Each front arm of a folding quadcopter turns on an upright pin, so 40,000 pins are needed a year. Measured upward from the underside of the hull's hinge boss, the pin passes a 4.0 mm hole in the boss's 1.5 mm floor, two steel cams with 4.0 mm bores, a spring, a 4.1 mm hole in the plastic arm, and a 4.0 mm hole in a 1 mm steel plate whose top lies at 21.8 mm. It goes in from below, must stay in both ways and must come out for repair. There is 3 mm of room under the boss and 3 mm over the plate. Rotor thrust tips the arm with 0.86 N·m, and a 75 N spring pushes it up against the plate. The drone is used outdoors.

A diameter of 3.95 mm leaves 0.05 mm of play in the 4.0 mm bores and 0.15 mm in the moulded arm. Even if the pin had to carry the whole 0.86 N·m in bending, the stress would be about 142 MPa, so a plain stainless steel, 304, is enough and does not rust outdoors.

A head, 6.4 mm across and 1 mm thick, bears under the boss. At the other end a groove, 3.2 mm in diameter and 0.65 mm wide, takes a standard DIN 6799 clip, which slips off sideways for repair. The groove starts 22.06 mm from the head, 0.3 mm over the plate's top. The pin ends 1.9 mm over the plate, within the room given.

With a groove that started right at the plate's top, at 21.76 mm, the clip would not go in on every drone. It is 0.6 mm thick, so the groove would leave it 0.05 mm of play, while the moulded hull can come out some 0.15 mm too high and plate and pin can add 0.05 mm each, 0.25 mm in all. Set 0.3 mm farther from the head, the groove leaves 0.35 mm of play, which takes up all three and spares 0.1 mm for the clip's own tolerance. Head and clip tie the plate to the boss only once it has lifted by the play that is left; until then the plate's own screws hold it.

At this volume the pin is cold-headed from wire and the groove is rolled, so that little metal is wasted. The edges of head and tip are chamfered, and the tip finds its way through the stack of bores.

The part in build123d (millimetres):

```python
"""Fold pin, drawn upside down: z = 0 is the underside of the head, which lies against the boss, and the shank runs toward -z, which is up in the drone."""

import math
from build123d import *

WALL = 1.5  # hull
DRAFT = 1.0
BORE_DRAFT = 0.6  # ribs, bosses and pockets
PIN_D, PIN_HEAD_D, PIN_HEAD_H, PIN_END = 3.95, 6.4, 1, 1.6
CLIP_GROOVE_D = 3.2
CLIP_GROOVE_W = 0.65
CLIP_GROOVE_RISE = 0.3  # from the plate's top to the groove, so that the clip goes in whatever the tolerances add up to
CAM_H = 2
RAMP = 0.029  # mm of lift a degree: helical flanks of 26 degrees at the middle of a hinge cam's teeth
HINGE_CAM = dict(teeth=[(15, 2.6, 4.3), (195, 2.6, 4.3)], crest=3, flank=65)  # fold and swing
TWIST_CAM = dict(teeth=[(0, 3.4, 4.35), (180, 2.2, 3.15)], crest=52, flank=45)  # two tracks, which repeat only after a whole turn
FOLD_RANGE = 117
TWIST_RANGE = 177
FOLD_CREST, TWIST_CREST, SWING_CREST = FOLD_RANGE / 2, TWIST_RANGE / 2, 30  # degrees from the open stop to the crest of the cams
FOLD_LIFT, TWIST_LIFT, SWING_LIFT = (RAMP * (crest - cam["crest"]) for cam, crest in ((HINGE_CAM, FOLD_CREST), (TWIST_CAM, TWIST_CREST), (HINGE_CAM, SWING_CREST)))
FOLD_PAIR, TWIST_PAIR, SWING_PAIR = (2 * (CAM_H + RAMP * cam["flank"]) - lift for cam, lift in ((HINGE_CAM, FOLD_LIFT), (TWIST_CAM, TWIST_LIFT), (HINGE_CAM, SWING_LIFT)))
FOLD_FLOOR = 1.4
SWING_SPRING_L = 11.7
HINGE_PLATE_T = 1
FOLD_GRIP = HINGE_PLATE_T + FOLD_FLOOR + SWING_SPRING_L + FOLD_PAIR + WALL
CUT = Mode.SUBTRACT
FAR = 150


def lean(height, draft=DRAFT):
    return abs(height) * math.tan(math.radians(draft))


def post(d, z0, z1, draft=BORE_DRAFT, at=(0, 0)):
    """A round post of diameter d at z0, narrowing toward z1; a negative draft widens it."""
    base = Plane((*at, z0), x_dir=(1, 0, 0), z_dir=(0, 0, z1 - z0))
    return Solid.make_cone(d / 2, d / 2 - lean(z1 - z0, draft), abs(z1 - z0), base) if draft else Solid.make_cylinder(d / 2, abs(z1 - z0), base)


def turned(profile):
    """A profile in (radius, z), revolved."""
    return Solid.revolve(Face(Wire.make_polygon([(r, 0, z) for r, z in profile])), 360, Axis.Z)


def pin_profile(grip, head_h=PIN_HEAD_H, end=PIN_END, end_d=PIN_D):
    r, tip = PIN_D / 2, -grip - end
    shoulder = [(r, -grip), (end_d / 2, -grip)] * (end_d < PIN_D)
    return [(0, head_h), (PIN_HEAD_D / 2 - 0.3, head_h), (PIN_HEAD_D / 2, head_h - 0.3), (PIN_HEAD_D / 2, 0), (r, 0), *shoulder, (end_d / 2, tip + 0.4), (end_d / 2 - 0.3, tip), (0, tip)]


grip = FOLD_GRIP + CLIP_GROOVE_RISE

with BuildPart() as pin:
    add(turned(pin_profile(grip)))
    add(post(PIN_D + 1, -grip, -grip - CLIP_GROOVE_W, 0) - post(CLIP_GROOVE_D, 0, -FAR, 0), mode=CUT)

result = pin.part
```
